- This panel is the left side of a plush unicorn's face and carries its features, which are embroidered before sewing.
- Positions are ahead, left and up from the point where the neck's axis meets the neck seam.
- Rear seam: a plane 4 mm ahead, where the head is 48 mm to the side.
- Inner seam: a plane 19 mm left of centre. It joins the forehead above 32 mm, the chin below that, and the muzzle from 55 mm ahead.
- Neck band: 22 mm outer radius, lapping inside.
- Eye with lashes, 37 × 29 mm, at (33, 43, 53). Brow, 10 mm wide, at (21, 38, 77). Nostril, 8 × 5 mm, at (73, 24, 34).
- No feature may cross a seam.
- Loose fibre fills the head.
- Quantity: 100,000 a year.

All the stitching should be done in one go on flat cloth, so eye, brow and nostril have to share a panel. That makes this one long: it runs about 75 mm forward from the rear seam, until the narrowing muzzle meets the inner seam plane ahead of the nostril.

The material is 1 mm short-pile polyester plush, cut flat with 6 mm allowances outside the visible outline, so the features stay clear of the seams.

Filled, the face tapers from 48 mm half width at the rear seam to about 30 mm where the muzzle starts. The narrowing runs in one smooth curve under the eye, with no crease that would break up the satin stitch. The lower rear edge follows the neck at 23 mm radius, so the neck band fits inside.

CAD program (FreeCAD, mm):

```python
"""Left cheek. The neck's axis meets the neck seam at (50, 0, 58) here, not at the origin; x points ahead, y left and z up along the neck."""

import math
import FreeCAD as App
import Part
from FreeCAD import Vector

NECK_X = 50
NECK_R = 23
NECK_Z0 = 50
NECK_Z1 = 58
CLOTH = 1.0  # short-pile polyester plush
EAR_SEAM_X, GUSSET_HALF, GUSSET_Z = 54, 19, 90  # the head's seams lie in planes
FAR = 200  # beyond every panel
HEAD = [
    (11, 107, 11, 101, 3, 0, 2), (11, 126, 11, 82, 22, 0, 2.1), (29, 147, 29, 64, 38, 0, 2.2), (56, 155, 56, 59, 52, -0.2, 2.4),
    (83, 149, 83, 62, 47, -0.15, 2.5), (99, 124, 99, 65, 34, -0.15, 2.6), (103, 111, 103, 66, 30, 0, 2.8), (120, 111, 120, 66, 26, 0, 2.8),
    (134, 105, 134, 73, 18, 0, 2.6), (134, 92, 134, 86, 3, 0, 2.2)]


def blend(rows, t):
    """The row at t (0 to 1) on the cubic B-spline that the guide rows steer."""
    spans = len(rows) - 3
    knots, k = [0] * 3 + list(range(spans + 1)) + [spans] * 3, min(int(t * spans), spans - 1)
    near = list(rows[k:k + 4])
    for level in (1, 2, 3):
        for j in range(3, level - 1, -1):
            f = (t * spans - knots[j + k]) / (knots[j + k + 4 - level] - knots[j + k])
            near[j] = [a + (b - a) * f for a, b in zip(near[j - 1], near[j])]
    return near[3]


def rings(rows, count, around=30, fine=600):
    """Rings of points at even steps along a stuffed shape. A row: two points in the seam plane, the depth to each side of it, belt, fullness."""
    samples = [blend(rows, k / fine)[:6] for k in range(fine + 1)]
    run, grid = [0], []
    for a, b in zip(samples, samples[1:]):
        run.append(run[-1] + math.dist(a, b))
    for i in range(count):
        reach = i / (count - 1) * run[-1]
        k = min(sum(r <= reach for r in run), fine) - 1
        au, av, bu, bv, plus, minus, belt, full = blend(rows, (k + (reach - run[k]) / (run[k + 1] - run[k])) / fine)
        ring = []
        for turn in (math.tau * (j / around - 0.25) for j in range(around)):
            r = (abs(math.cos(turn)) ** full + abs(math.sin(turn)) ** full) ** (-1 / full)
            c, d = r * math.cos(turn), r * math.sin(turn)
            f = (1 + c + belt * (1 - c * c)) / 2
            depth = d * (plus + minus) / 2 + d * d * (plus - minus) / 2
            ring.append(Vector(bu + (au - bu) * f, -depth, bv + (av - bv) * f))
        grid.append(ring)
    return grid


def spline(points, start, end):
    """The edge along a cubic B-spline through points at parameters 0, 1, 2..., with the given derivatives at its ends."""
    n = len(points) - 1
    poles = [points[0], points[0] + start * (1 / 3), *points[1:-1], points[-1] - end * (1 / 3), points[-1]]
    for _ in range(40):  # the poles settle to the curve through the points
        for i in range(1, n):
            before, after = 3 if i == 1 else 2, 3 if i == n - 1 else 2
            poles[i + 1] = (points[i] * 12 - poles[i] * before - poles[i + 2] * after) * (1 / (12 - before - after))
    curve = Part.BSplineCurve()
    curve.buildFromPolesMultsKnots(poles, [4] + [1] * (n - 1) + [4], [float(k) for k in range(n + 1)], False, 3)
    return curve.toShape()


def stuffed(grid, inset):
    """The solid lofted through the rings, with its face moved in by inset."""
    wires, n = [], len(grid[0])
    for i, ring in enumerate(grid):
        before, after = grid[max(i - 1, 0)], grid[min(i + 1, len(grid) - 1)]
        points = [p - (ring[(j + 1) % n] - ring[j - 1]).cross(after[j] - before[j]).normalize() * inset for j, p in enumerate(ring)]
        if i in (0, len(grid) - 1):  # the ends stay flat
            normal = (ring[n // 3] - ring[0]).cross(ring[-n // 3] - ring[0]).normalize()
            level = sum(p.dot(normal) for p in points) / n
            points = [p + normal * (level - p.dot(normal)) for p in points]
        loop, step = points + points[:3], n // 3
        way = lambda j: ((loop[j + 1] - points[j - 1]) * 8 - (loop[j + 2] - points[j - 2])) * (1 / 12)
        wires.append(Part.Wire([spline(loop[j:j + step + 1], way(j), way(j + step) * 0.99) for j in range(0, n, step)]))
    return Part.makeLoft(wires, True, False, False, 8)


def both_sides(rows):
    return [(*row[:5], *row[4:]) for row in rows]


def skull(inset):
    return stuffed(rings(both_sides(HEAD), 36), inset)


def head_shape(inset):
    neck = Part.makeCylinder(NECK_R - inset, GUSSET_Z - NECK_Z0, Vector(NECK_X, 0, NECK_Z0))
    neck.rotate(Vector(NECK_X, 0, NECK_Z0), Vector(0, 0, 1), 45)
    return skull(inset).fuse(neck)


# One panel of cloth as it lies in the stuffed toy, up to its seam lines. It is cut flat, with its allowances.
seams = Part.makeBox(FAR - EAR_SEAM_X, FAR - GUSSET_HALF, FAR - NECK_Z1, Vector(EAR_SEAM_X, GUSSET_HALF, NECK_Z1))
result = head_shape(0).common(seams).cut(head_shape(CLOTH))
Part.show(result)
```
